Each end of our servo rotor needs a plate that closes the magnet pack and gives us metal to drill away in balancing. That makes 20,000 a year.

The plate slides on the same shaft seat as the core: 27.94 mm in diameter, with a keyway 5 mm wide whose floor is 11.5 mm from the axis. It is bonded to the core's end face. The magnets sit on flats 23.8 mm from the axis and crown at 27.8 mm radius, and their ends lie 0.1 mm from the plate, so it mustn't short their field. A glass tape, wound over the magnets, runs out onto the plate's rim and is bonded there. The shaft leaves 2 mm along the axis for each plate. The rotor weighs 1.4 kg, turns at up to 5,000 rpm and gets hot, about 100 °C.

Steel would carry flux from one magnet's end to the next, so the plate has to be non-magnetic. Brass is also dense, which counts when only 2 mm of thickness is available. A 4 mm hole at 23 mm radius, sunk 1.5 mm deep with a flat-ended cutter, removes 0.16 g, a correction of about 3.7 g mm. It mustn't go through: it reaches out to 25 mm radius, over the magnets' ends, and a drill's point would chip them.

The rim is 55.54 mm in diameter, 0.03 mm below the magnets' crowns on each side. The tape therefore runs onto it almost level and has a full circle to bond to.

The bore is 28 mm with a tab 4.94 mm wide, so the plate slides over the seat and can't turn. The tab stops 0.3 mm above the keyway's floor. Everything lies in one flat profile, which a compound die cuts in one stroke, so the bore and rim stay concentric.

The part in build123d (millimetres):

```python
"""Balance plate."""

from build123d import *

LEAD_IN = 0.5
CORE_SEAT_D = 28
CORE_FLAT_R = 23.8
CORE_KEY_W, CORE_KEY_DEEP, CORE_PLAY = 5, 2.5, 0.06
MAGNET_T = 4
ROTOR_D = 2 * (CORE_FLAT_R + MAGNET_T)
PLATE_T = 2


def keyed_bore():
    """The hole of the rotor's sheets, with the tab that lies in the shaft's keyway."""
    with BuildSketch() as sketch:
        Circle(CORE_SEAT_D / 2)
        with Locations((CORE_SEAT_D / 2, 0)):
            RectangleRounded(2 * CORE_KEY_DEEP - 0.6, CORE_KEY_W - CORE_PLAY, LEAD_IN, mode=Mode.SUBTRACT)
    return sketch.sketch


with BuildPart() as plate:
    with BuildSketch():
        Circle((ROTOR_D - CORE_PLAY) / 2)
        add(keyed_bore(), mode=Mode.SUBTRACT)
    extrude(amount=PLATE_T)

result = plate.part
```
